- Slow output of a hollow cycloidal joint: 360 N m rated, 950 N m at the peak.
- Depths are from the joint's output face.
- Crossed roller bearing: 100 mm bore, from 16 to 36 mm.
- Output flange: lies on that bearing's inner ring at 16 mm and has a locating bore of 45 mm, 5.3 mm deep, with a recess at its mouth for an O-ring of 45 × 2 mm. Through it come eight M10 screws on an 82 mm circle, four 6 mm dowels on 61 mm and two M4 screws on 58 mm.
- Eight drive pins of 12 mm, on the same 82 mm circle, stand out toward the discs, which begin at 41.2 mm. Their places must hold to 0.02 mm.
- Shaft bearing: 58 mm outside, from 33 to 40 mm.
- A fixed tube of 35 mm passes through.
- The disc side stands in oil, which must not reach the screws.
- 400 a year.

Screws and pins share one circle, so I set them alternately, 22.5° apart. That leaves 16 − 6 − 5 = 5 mm of steel between a pin hole and a thread. At the peak a pin would carry 950 / (8 × 0.041) = 2.9 kN if all shared alike. But each disc pushes only half of the pins, all in one direction, so the hardest loaded one carries twice that, 5.8 kN, as a cantilever in a press fit. From the farther disc, 15.4 mm out, that puts 5800 / (12 × 15.8) × (4 + 6 × 15.4 / 15.8) = 300 MPa on the mouth of its hole. I take 42CrMo4, quenched and tempered, which yields at 550 MPa or more in a bar of this size. It is turned and then drilled and reamed. A reamer follows its drill, so the pin holes are bored true in between, to hold their places to 0.02 mm.

The pin holes are 15.8 mm deep from the oil side, and the threads 18.4 mm from the other. All are blind, so oil has no way through them to the screws.

A shoulder of 114 mm, 5 mm thick, carries the bearing's inner ring. The front face stops 0.1 mm short of the flange, so the screws clamp the ring and not the hub. A nose of 45 mm centres the flange, and a step at the rim makes room for an O-ring. With the one in the flange's recess, round the nose, it keeps oil out of the joint where the screws pass. The bore is 37 mm and clears the tube by 1 mm.

The part in CadQuery (millimetres):

```python
"""Medium output hub."""

import math
import cadquery as cq

PITCH = {4: 0.7, 10: 1.5}
SLIP = 0.04  # taken off a spigot or a running shaft
LEAD = 0.5  # lead-in chamfer
GLAND_WIDE, GLAND_DEEP = 2.7, 1.6  # 20% of squeeze, 73% of fill

main = (100, 150, 20)  # crossed roller bearing: bore, outside, width
flange = (115, 16)  # output flange: diameter, thickness
link = (10, 60, 18)  # screws through the link: size, length, thickness of the link
pressure_ring = 10  # thickness of the steel under their heads
keeper = (29, 4, 20)  # screws of the output flange: radius, size, length
hub_dowel = (30.5, 6, 24)  # four between output flange and hub: radius, diameter, length
rim = (114, 5)  # the hub's shoulder: diameter, thickness
drive = (41, 12, 36)  # drive pins: radius, diameter, length
disc = 10  # thickness
journal = (45, 58, 7)  # bearings of the eccentric shaft
tube = (30, 35)  # bore, outside
tube_seal = (35, 45, 7)

END_PLAY = 0.2
HUB_NOSE = 5
HUB_GAP = 0.1
DRIVE_PINS = 8
DOWEL_SUNK = 2  # of the hub's dowels, under the output face

z_clamp = -flange[1]
z_seat = z_clamp - main[2]
z_hub = z_seat - rim[1]


def blind(size, depth, d, deep):
    """A blind hole running down from z = 0, with the drill's hole ahead of the tap or reamer."""
    r = size / 2
    tip = -deep - d / 2 * math.tan(math.radians(20))
    return (
        cq.Workplane("XZ")
        .polyline([(0, 0), (r, 0), (r, -depth), (d / 2, -depth), (d / 2, -deep), (0, tip)])
        .close()
        .revolve(360, (0, 0, 0), (0, 1, 0))
        .val()
    )


def tapped(spots, size, depth):
    tool = blind(size, depth, size - PITCH[size], depth + 2 * PITCH[size])
    return spots.eachpoint(lambda spot: tool.moved(spot), True)


def reamed(spots, size, depth):
    tool = blind(size, depth, size - 0.2, depth + 1)
    return spots.eachpoint(lambda spot: tool.moved(spot), True)


seat, z_top, floor = journal[1] / 2, z_clamp - HUB_GAP, z_hub + 1 + journal[2]
bore = tube[1] / 2 + 1
nose = tube_seal[1] / 2 - SLIP / 2
step_r, step_z = main[0] / 2 - GLAND_WIDE, z_clamp - GLAND_DEEP

hub = (
    cq.Workplane("XZ")
    .polyline([
        (seat, z_hub), (rim[0] / 2, z_hub), (rim[0] / 2, z_seat), (main[0] / 2, z_seat),
        (main[0] / 2, step_z - 0.3), (main[0] / 2 - 0.3, step_z), (step_r, step_z), (step_r, z_top),
        (nose, z_top), (nose, z_top + HUB_NOSE), (bore, z_top + HUB_NOSE),
        (bore, floor + 1), (seat - 2, floor + 1), (seat - 2, floor), (seat, floor),
    ])
    .close()
    .revolve(360, (0, 0, 0), (0, 1, 0))
    .faces("<Z or >Z").edges().chamfer(LEAD)
)

# The far side stands in oil, so all holes are blind.
face = cq.Workplane("XY", origin=(0, 0, z_top))
under = cq.Workplane(cq.Plane(origin=(0, 0, z_hub), xDir=(1, 0, 0), normal=(0, 0, -1)))
size, long, grip = link
drive_pin_depth = drive[2] - 2 * disc - END_PLAY

result = (
    hub
    .cut(tapped(face.polarArray(keeper[0], 90, 360, 2), keeper[1], keeper[2] + keeper[1] + 2 - flange[1]))
    .cut(tapped(face.polarArray(drive[0], 180 / DRIVE_PINS, 360, DRIVE_PINS), size,
                long - pressure_ring - grip - flange[1] + 1.6 * PITCH[size]))
    .cut(reamed(face.polarArray(hub_dowel[0], 180 / DRIVE_PINS, 360, 4), hub_dowel[1],
                hub_dowel[2] + DOWEL_SUNK + 0.5 - flange[1]))
    .cut(reamed(under.polarArray(drive[0], 0, 360, DRIVE_PINS), drive[1], drive_pin_depth))
)
```
